Holds a scanner's lasers, mirrors and detectors in line. x from its middle, y from the outgoing beam's line, z from the bridge it stands on, mm.
- The beam leaves toward +x at z 30. Fluorescence returns on the same line, 11 wide.
- Four laser modules, 12 x 40, each with a 12 x 3 filter.
- Ten mirror holders, 26 across, on 8 mm spigots 9 long. Light strikes 20 above their seat. Each has two M3 clamp screws 6.5 ahead and ±6.5 aside, and a 2 mm key pin at radius 11.
- Dichroics, 1 thick at 45°, shift a beam 0.33.
- Four receiving stacks, 12.5 across, 32.5 long with seal; behind each a detector with a 26 wide flange, M3 at ±7, 17 below its axis.
- Bridge: M5 at x ±45, y −25 and 68; 4 mm dowels at x 0, same y, 7 high.
- Top: a cover, M3 at x ±78, y −28 and 55; behind it a shelf for a circuit board, M3 at x ±78, y 66 and 80.
- Room: x −95 to 120, y −60 to 90.
- Light-tight; 250 a year.

Lasers, mirrors and pinholes must keep their places to hundredths of a millimetre, so all their seats go into one block: 6061-T6, 170 x 120 x 45 mm, milled and bored, then anodised black against stray light.

Two galleries, 30 mm wide, open upward, so every mirror can be reached for alignment. One merges the lasers, the other splits the returning light, and they join at the last station. Stations are 30 mm apart, which clears the 26 mm holders and flanges. The floor is 10 mm thick and puts the beam at 30 mm.

Lasers enter from the front in 12.05 mm bores, held by M3 set screws from above. Three of the bores are offset by 0.33, 0.66 and 0.99 mm, one step for each dichroic the beam passes. The receiving stacks enter from the back in 12.6 mm bores against an 11 mm stop. M3 threads round the top take the cover and the shelf.

CAD program (CadQuery, mm):

```python
"""Optics housing. One gallery merges the lasers, the other splits the light that comes back.
The housing's middle lies at x = -227; y = 0 is the outgoing beam's line and z = 0 the bridge."""

import cadquery as cq

PITCH = {2: 0.4, 3: 0.5, 4: 0.7, 5: 0.8, 8: 1.25, 12: 1}  # metric coarse threads, and M12 x 1
CLEAR = {2: 2.4, 3: 3.4, 4: 4.5, 5: 5.5, 8: 9}  # their clearance holes


def grid(xs, ys):
    return [(x, y) for x in xs for y in ys]


def about(middle, half):
    return middle - half, middle + half


def row(middle, pitch, count):
    return [middle + pitch * (k - (count - 1) / 2) for k in range(count)]


CARRIAGE_H = 16
HEAD_T = 6.5
HEAD_Z = CARRIAGE_H + HEAD_T
PRISM = 15
BEAM_Z = HEAD_Z + PRISM / 2
LENS_BORE = 12.6
APERTURE = 11
OPTICS_X = -227
OPTICS_L = 170
OPTICS_Y = (-35, 85)
OPTICS_H = 45
OPTICS_FLOOR = 10
GALLERY, GALLERY_R, RETURN_Y = 30, 7, 35
STATIONS = row(OPTICS_X, GALLERY, 5)  # 784, 658, 520 and 488 nm, then the pierced mirror
GALLERIES = [(about(OPTICS_X, 2.5 * GALLERY), about(y, GALLERY / 2)) for y in (0, RETURN_Y)] + [
    (about(STATIONS[4], GALLERY / 2), (-GALLERY / 2, RETURN_Y + GALLERY / 2))
]
LASER_D = 12
LASER_SEAT = 18.5
LASER_PORT = 6
FILTER_Y = 52.5
LASER_X = [x + 0.33 * (3 - k) for k, x in enumerate(STATIONS[:4])]  # each dichroic that a beam passes shifts it back toward the axis
SPIGOT = (8, 9)
KEY_R = 11
HOLDERS = [
    cq.Location((x, y, OPTICS_FLOOR), (0, 0, 1), turn)
    for y, turns in ((0, (-45, -45, -45, -45, 45)), (RETURN_Y, (45, 45, 45, 45, 225)))
    for x, turn in zip(STATIONS, turns)
]  # each coated face looks along its holder's own x
OPTICS_SCREWS, OPTICS_DOWELS = grid(about(OPTICS_X, 45), (-25, 68)), grid((OPTICS_X,), (-25, 68))
COVER_SCREWS, SHELF_SCREWS = [grid(about(OPTICS_X, 78), ys) for ys in ((-28, 55), (66, 80))]
DETECTOR_SCREWS = grid(about(0, 7), (-17,))
HOLDER_SCREWS = grid((6.5,), about(0, 6.5))


def on_holders(points):
    """The given points of a holder, at every holder's place."""
    return [(place * cq.Location((x, y, 0))).toTuple()[0][:2] for place in HOLDERS for x, y in points]


bottom = cq.Workplane("XY")
floor = cq.Workplane("XY", origin=(0, 0, OPTICS_FLOOR))
top = cq.Workplane("XY", origin=(0, 0, OPTICS_H))
front = cq.Workplane("XZ", origin=(0, OPTICS_Y[0], 0))
back = cq.Workplane("XZ", origin=(0, OPTICS_Y[1], 0))  # looks into the housing
right = cq.Workplane("YZ", origin=(OPTICS_X + OPTICS_L / 2, 0, 0))

housing = cq.Workplane("XY", origin=(OPTICS_X, sum(OPTICS_Y) / 2, 0)).box(
    OPTICS_L, OPTICS_Y[1] - OPTICS_Y[0], OPTICS_H, centered=(True, True, False)
)

for xs, ys in GALLERIES:
    gallery = (
        cq.Workplane("XY", origin=(sum(xs) / 2, sum(ys) / 2, OPTICS_FLOOR))
        .rect(xs[1] - xs[0], ys[1] - ys[0])
        .extrude(OPTICS_H)
        .edges("|Z")
        .fillet(GALLERY_R)
    )
    housing = housing.cut(gallery)

# cover and shelf: blind taps, with the tap drill running two pitches deeper
housing = (
    housing.copyWorkplane(top)
    .pushPoints(COVER_SCREWS + SHELF_SCREWS)
    .cboreHole(3 - PITCH[3], 3, 8, 8 + 2 * PITCH[3])
)

# feet and dowels
housing = housing.copyWorkplane(top).pushPoints(OPTICS_SCREWS).cboreHole(CLEAR[5], 10, 8, OPTICS_H)
housing = housing.copyWorkplane(bottom).pushPoints(OPTICS_DOWELS).circle(4.15 / 2).cutBlind(8)

# holders: spigots, screws and keys
housing = housing.copyWorkplane(floor).pushPoints(grid(STATIONS, (0, RETURN_Y))).hole(SPIGOT[0], OPTICS_FLOOR)
housing = housing.copyWorkplane(floor).pushPoints(on_holders(HOLDER_SCREWS)).hole(3, OPTICS_FLOOR)
housing = housing.copyWorkplane(floor).pushPoints(on_holders([(KEY_R, 0)])).hole(2, OPTICS_FLOOR)

# lasers and their grub screws
housing = (
    housing.copyWorkplane(front)
    .pushPoints(grid(LASER_X, (BEAM_Z,)))
    .cboreHole(LASER_PORT, LASER_D + 0.05, LASER_SEAT, -OPTICS_Y[0] - GALLERY / 2)
)
housing = housing.copyWorkplane(top).pushPoints(grid(LASER_X, (-27,))).hole(3, OPTICS_H - BEAM_Z)

# channels
channels = grid(STATIONS[:4], (BEAM_Z,))
housing = (
    housing.copyWorkplane(back)
    .pushPoints(channels)
    .circle(APERTURE / 2)
    .cutBlind(OPTICS_Y[1] - RETURN_Y - GALLERY / 2)
)
housing = housing.copyWorkplane(back).pushPoints(channels).circle(LENS_BORE / 2).cutBlind(OPTICS_Y[1] - FILTER_Y)

# detectors: blind taps
detectors = [(x + u, BEAM_Z + v) for x in STATIONS[:4] for u, v in DETECTOR_SCREWS]
housing = housing.copyWorkplane(back).pushPoints(detectors).circle(3 / 2).cutBlind(8)
housing = (
    housing.copyWorkplane(back)
    .pushPoints(detectors)
    .circle((3 - PITCH[3]) / 2)
    .cutBlind(8 + 2 * PITCH[3])
)

# beam
housing = housing.copyWorkplane(right).pushPoints([(0, BEAM_Z)]).hole(13, (OPTICS_L - 5 * GALLERY) / 2)

result = housing
```
